A hire customer swaps a router's spindle for a laser. Your part hangs the laser on the spindle's mount, with no tools needed at that joint.

Datum is the line through two M4 threads in the slide's front face, 32 mm to either side of the middle. That face is 73 mm wide and runs from 15 mm above datum to 43 mm below, with a 52 mm half-round hollow down its middle. The laser's back is 40 mm wide, with M3 threads 10 mm to either side, at 63 and 87 mm below datum. Its metal body ends 128 mm below. Its cable comes down the hollow and must get forward to a socket about 19 mm below datum.

Users want to set the laser higher or lower for different work. It may be knocked forward with 100 N at its foot. 1,000 a year.

A flat plate does all of this, so it is laser-cut from 4.76 mm 6061-T6, drilled in a jig and black anodised. The top is 73 mm wide to match the slide, and a 40 mm tongue runs down behind the laser.

Each side has three 4.5 mm holes, 15.5 mm apart. Two thumb screws through one pair give three heights. An arched window, 40 mm wide, opens on to the hollow and lets the cable through.

The window costs strength, so I check there. At the screw line the knock gives 100 x 128 = 12.8 N m, and 27.3 mm of width is left beside window and holes: 12,800 / (27.3 x 4.76² / 6) = 124 N/mm². At the lowest pair of holes it comes to the same. 6061-T6 yields at about 240, so a knock does not bend the plate. The tongue meets the top in 7 mm radii.

CAD program (build123d, mm):

```python
"""Laser plate. It lies flat, with its back on z = 0; y counts up from the machine's floor, and the brief's datum is at y = 255."""

from build123d import *

CLEAR = {2.5: 2.7, 3: 3.4, 4: 4.5, 5: 5.5}
MIDDLE_PLATE = 4.76
SLIDE_W = 73
SLIDE_Z = 241
CLAMP_X = 32
CLAMP_Z = 14
ADAPTER_Z, ADAPTER_ROUND = (223, 288.5), 5
ADAPTER_HOLE_Z = (SLIDE_Z + CLAMP_Z - 15.5, SLIDE_Z + CLAMP_Z, SLIDE_Z + CLAMP_Z + 15.5)
ARCH_R, ARCH_Z, ARCH_SILL, TONGUE_Z, TONGUE_BLEND = 20, 247, 236, 160, 7
LASER_S = 40
SINK_SCREWS = [(x, z) for x in (-10, 10) for z in (168, 192)]
HIGH = (Align.CENTER, Align.CENTER, Align.MAX)


def hole(d, depth):
    """A flat-bottomed hole down from each current place."""
    Cylinder(d / 2, depth, align=HIGH, mode=Mode.SUBTRACT)


def outline(corners):
    """A face through corners (x, y) or (x, y, radius), which run anticlockwise."""
    with BuildSketch(mode=Mode.PRIVATE) as sketch:
        Polygon(*[corner[:2] for corner in corners], align=None)
        for x, y, *radius in corners:
            if radius:
                fillet(sketch.vertices().sort_by_distance((x, y, 0))[0], radius[0])
    return sketch.sketch


def adapter_blank():
    half, tongue, (low, high) = SLIDE_W / 2, LASER_S / 2, ADAPTER_Z
    side = [(tongue, TONGUE_Z, 3), (tongue, low, TONGUE_BLEND), (half, low, ADAPTER_ROUND), (half, high, ADAPTER_ROUND)]
    with BuildSketch(mode=Mode.PRIVATE) as blank:
        add(outline(side + [(-x, z, r) for x, z, r in side[::-1]]))
        with BuildLine():
            Polyline((-ARCH_R, ARCH_Z), (-ARCH_R, ARCH_SILL), (ARCH_R, ARCH_SILL), (ARCH_R, ARCH_Z))
            ThreePointArc((ARCH_R, ARCH_Z), (0, ARCH_Z + ARCH_R), (-ARCH_R, ARCH_Z))
        make_face(mode=Mode.SUBTRACT)
        fillet([v for v in blank.vertices() if abs(v.Y - ARCH_SILL) < 0.01], 2)
    return blank.sketch


ADAPTER_HOLES = {4: [(side * CLAMP_X, z) for side in (-1, 1) for z in ADAPTER_HOLE_Z], 3: SINK_SCREWS}

with BuildPart() as plate:
    extrude(adapter_blank(), amount=MIDDLE_PLATE)
    for d, places in ADAPTER_HOLES.items():
        with Locations((0, 0, MIDDLE_PLATE)), Locations(*places):
            hole(CLEAR[d], MIDDLE_PLATE)

result = plate.part
```
